A curved yoke carries a camera and rolls 30° each way, with hard stops at 31.7°. A servo turns it through a pinion at the top. This part is the gear on the yoke. The datum is the roll axis, with angles measured from the top.

- Pinion: 52 teeth, module 1.25, 20° pressure angle, 4 mm wide, centred 191.875 mm above the axis. Its teeth lie 0.9 to 4.9 mm in front of the rear arch.
- The yoke's two arches are 15 mm apart. M3 screws join them at 154.5 mm radius, at 13, 39.5, 60 and 79° on both sides, with 10 mm spacers behind the front arch.
- Bearings roll on the arches' outer edge, at 161 mm radius; nothing may project past it.
- Torque on the yoke: up to 4.4 N m.
- No lubricant near the lens.
- 300 a year.

The centre distance fixes the gear: 2 × 191.875 / 1.25 − 52 = 255 teeth on a full circle. Only 50 are cut. The outermost are centred 34.6° from the top on each side, which covers the hard stops with about two teeth to spare. Their tips lie at 160.6 mm, just inside the bearings' track.

With the 10 mm spacers, a thickness of 5 mm fills the gap between the arches and covers the pinion's whole width. At 4.4 N m the tooth force is 4.4 / 0.159 = 28 N. Over 4 mm of face that is about 12 MPa at the root, low enough for phenolic laminate, which also runs dry.

The blank is routed and the teeth are hobbed. Beyond the teeth the rim carries on to 82° each side, so that it picks up all eight screws and backs the arch along its length.

The part in FreeCAD (millimetres):

```python
"""Roll sector."""

import math
import FreeCAD as App
import Part
from FreeCAD import Vector

M3_CLEAR = 3.2
ARCH_SCREW_R = 154.5
ARCH_SCREW_ANGLES = (13, 39.5, 60, 79)
MODULE = 1.25
SECTOR_TEETH = 255
BACKLASH = 0.25
SECTOR_T, SECTOR_IN_R, SECTOR_RIM_R, SECTOR_SPAN, SECTOR_TOOTH_COUNT = 5, 144, 157.6, 82, 49
SIDES = (-1, 1)
Z = Vector(0, 0, 1)


def polar(radius, angle):
    return Vector(radius * math.cos(math.radians(angle)), radius * math.sin(math.radians(angle)), 0)


def from_top(radius, angle):
    return polar(radius, 90 - angle)


ARCH_POINTS = [from_top(ARCH_SCREW_R, s * a) for s in SIDES for a in ARCH_SCREW_ANGLES]


def extrude_profile(arcs, lines):
    wire = Part.Wire([arcs[0], lines[0], arcs[1], lines[1]])
    return Part.Face(wire).extrude(Z * SECTOR_T)


def tooth_gap(teeth):
    """The gap between two involute teeth of 20 degrees, centred on +x."""
    pitch_r = MODULE * teeth / 2
    base_r = pitch_r * math.cos(math.radians(20))
    involute = lambda r: math.tan(math.acos(base_r / r)) - math.acos(base_r / r)
    half = lambda r: math.degrees((math.pi * MODULE + BACKLASH) / (4 * pitch_r) + involute(r) - involute(pitch_r))
    radii = (pitch_r - 1.25 * MODULE, pitch_r, pitch_r + 1.2 * MODULE)
    arcs = [Part.Arc(*[polar(r, s * half(r)) for r in radii]).toShape() for s in SIDES]
    lines = [Part.makeLine(polar(r, -half(r)), polar(r, half(r))) for r in radii[::2]]
    return extrude_profile(arcs, lines)


def sector_blank():
    step = 360 / SECTOR_TEETH
    sectors = []
    for radius, span in ((SECTOR_RIM_R, SECTOR_SPAN), (MODULE * (SECTOR_TEETH / 2 + 1), step * (SECTOR_TOOTH_COUNT + 1) / 2)):
        arcs = [Part.Arc(from_top(r, -span), from_top(r, 0), from_top(r, span)).toShape() for r in (SECTOR_IN_R, radius)]
        lines = [Part.makeLine(from_top(SECTOR_IN_R, s * span), from_top(radius, s * span)) for s in SIDES]
        sectors.append(extrude_profile(arcs, lines))
    blank = sectors[0].fuse(sectors[1]).removeSplitter()
    return blank.cut([Part.makeCylinder(M3_CLEAR / 2, SECTOR_T, p) for p in ARCH_POINTS])


step = 360 / SECTOR_TEETH
gap = tooth_gap(SECTOR_TEETH)
start = 90 - step * (SECTOR_TOOTH_COUNT + 1) / 2
gaps = [gap.rotated(Vector(0, 0, 0), Z, start + i * step) for i in range(SECTOR_TOOTH_COUNT + 2)]

result = sector_blank().cut(gaps)
Part.show(result)
```
